In a wafer robot's base, a cable loom 9 thick rises in a loop between the base plate and a lift that travels 254 at up to 330 mm/s. The loop's standing leg needs something to roll against. Datum: robot axis and the base plate's top.
- The leg stands at x -34, y 73.5. As the lift rises, its straight part grows from about 275 to 400 high.
- Two nylon P-clips with 1 mm straps hold it at heights 100 and 240. Their M3 screws lie at y 82.5 and point along x.
- The base plate is 16 thick, with 4.5 holes at x -43.5, y 70 and 84. A window for the loom begins at x -39.
- A motor's sockets reach to y 61. The shroud's inner radius is 113, and the head plate is 478 up.
- The loom only leans on it. Dry, clean, 18 to 26 °C.
- 20 a year.

A loom that leans on a flat face asks for little more than a straight bar. I take 25 x 8 flat bar of 6061, saw it to 380 and drill and tap it. No face needs milling.

The bar's face lies at x -39.5: half the loom's thickness and the clip's 1 mm strap from the loom's centre. That also keeps it 0.5 clear of the base plate's window. At 380 it backs all but about the last 20 mm of the straight leg at full lift. There the loom leans across the bar's top edge. Left sharp from the saw, that edge would chafe it, so I file it to a radius of 2 on the loom's side.

The 25 mm width reaches from y 64.5 to 89.5. It takes the loom and the clip screws beside it, and passes the motor's sockets with 3 to spare.

Two M4 threads, 12 deep in the foot, take screws from under the base plate. In 8 mm of thickness they leave 2 mm of metal each side. Two screws 14 apart also keep the bar from twisting. The M3 threads for the clips go right through.

The part in build123d (millimetres):

```python
"""Loom mast. The standing leg of the lift's cable loop rolls against its +x face.
The origin is the middle of its foot, at x -43.5, y 77 from the robot's axis; BASE_TOP and MAST_CLIP_ZS count from the floor."""

from functools import cache
from build123d import *

PITCH = {2: 0.4, 2.5: 0.45, 3: 0.5, 4: 0.7, 5: 0.8, 6: 1, 8: 1.25, 10: 1.5, 12: 1.75}
CLIP_T = 1
CLIP_REACH = 4.5


def grid(us, vs):
    return [(u, v) for u in us for v in vs]


def both(size, about=0):
    return about - size, about + size


BASE_TOP = 290
LOOM_D = 9
LOOP_XS = (-34, 44)
LOOP_Y = 73.5
MAST_CLIP_ZS = (390, 530)
MAST = (8, 25, 380)
MAST_Y = 77
MAST_SCREWS = grid((0,), both(7))
ADD, CUT = Mode.ADD, Mode.SUBTRACT
WAYS = {"+X": (1, 0, 0), "-X": (-1, 0, 0), "+Y": (0, 1, 0), "-Y": (0, -1, 0), "+Z": (0, 0, 1), "-Z": (0, 0, -1)}
CENTRE = [(0, 0)]


def plane(axis, level):
    """The sketch plane across an axis: (x, y) across Z, (x, z) across Y, (y, z) across X."""
    return {"X": Plane.YZ.offset(level), "Y": Plane.XZ.offset(-level), "Z": Plane.XY.offset(level)}[axis]


def spot(point, level, axis):
    u, v = point
    return {"X": (level, u, v), "Y": (u, level, v), "Z": (u, v, level)}[axis]


def shifted(points, by):
    return [(u + by[0], v + by[1]) for u, v in points]


def outline(corners):
    """A sketch through corners (u, v) or (u, v, radius)."""
    with BuildSketch() as sketch:
        with BuildLine():
            Polyline(*(c[:2] for c in corners), close=True)
        make_face()
        for corner in corners:
            if len(corner) > 2:
                fillet(sketch.vertices().sort_by_distance((*corner[:2], 0))[0], corner[2])
    return sketch.sketch


def pad(sketch, a, b, axis="Z", mode=ADD):
    extrude(plane(axis, min(a, b)) * sketch, abs(b - a), dir=WAYS["+" + axis], mode=mode)


def blocks(points, w, h, a, b, axis="Z", r=0, mode=ADD):
    with BuildSketch() as sketch, Locations(*points):
        RectangleRounded(w, h, r) if r else Rectangle(w, h)
    pad(sketch.sketch, a, b, axis, mode)


def rounds(points, d, a, b, axis="Z", mode=ADD):
    with Locations(*on(points, (a + b) / 2, "+" + axis)):
        Cylinder(d / 2, abs(b - a), mode=mode)


def holes(points, d, a, b, axis="Z"):
    rounds(points, d, a, b, axis, CUT)


@cache
def hole_form(*profile):
    with BuildPart() as form:
        turned([(0, 0), *((d / 2, depth) for d, depth in profile), (0, profile[-1][1])])
    return form.part


def formed_holes(points, face, back, axis, *profile):
    """Holes from face toward back, by their corners (diameter, depth)."""
    form = hole_form(*profile)
    with Locations(*on(points, face, ("+" if back > face else "-") + axis)):
        add(form, mode=CUT)


def tapped(points, m, mouth, end, axis="Z"):
    """Blind threads from mouth to end, drilled two pitches deeper."""
    depth, core = abs(end - mouth), m - PITCH[m]
    formed_holes(points, mouth, end, axis, (m, 0), (m, depth), (core, depth), (core, depth + 2 * PITCH[m]))


def on(points, level, way="+Z"):
    """Places at points of a face, with their z along way."""
    turn = Plane((0, 0, 0), x_dir=WAYS["+Y" if way[1] == "X" else "+X"], z_dir=WAYS[way]).location
    return [Pos(*spot(p, level, way[1])) * turn for p in points]


def turned(profile, mode=ADD):
    """Revolves corners (radius, z) about z."""
    revolve(Plane.XZ * outline(profile), Axis.Z, mode=mode)


def facing(at, along, way):
    return Plane(at, x_dir=WAYS[along], z_dir=WAYS[way]).location


def plan(places, axis="Z"):
    """Where places lie on the sketch plane across an axis."""
    return [tuple(c for name, c in zip("XYZ", place.position) if name != axis) for place in places]


def clip_eye(d):
    return d / 2 + CLIP_REACH, d / 2 + CLIP_T


def clip_at(d, at, along, face):
    """The place of a clip whose bundle passes the point at, over a face that looks the way given."""
    return facing(at, along, face) * Pos(0, *(-c for c in clip_eye(d)))


MAST_CLIPS = [clip_at(LOOM_D, (LOOP_XS[0], LOOP_Y, z), "+Z", "+X") for z in MAST_CLIP_ZS]

t, w, h = MAST
with BuildPart() as piece:
    blocks(CENTRE, t, w, 0, h)
    fillet(piece.edges().filter_by(Axis.Y).group_by(Axis.Z)[-1].sort_by(Axis.X)[-1], 2)  # at full lift the loom leans across this edge
    tapped(MAST_SCREWS, 4, 0, 12)
    holes(shifted(plan(MAST_CLIPS, "X"), (-MAST_Y, -BASE_TOP)), 3, *both(t / 2), "X")

result = piece.part
```
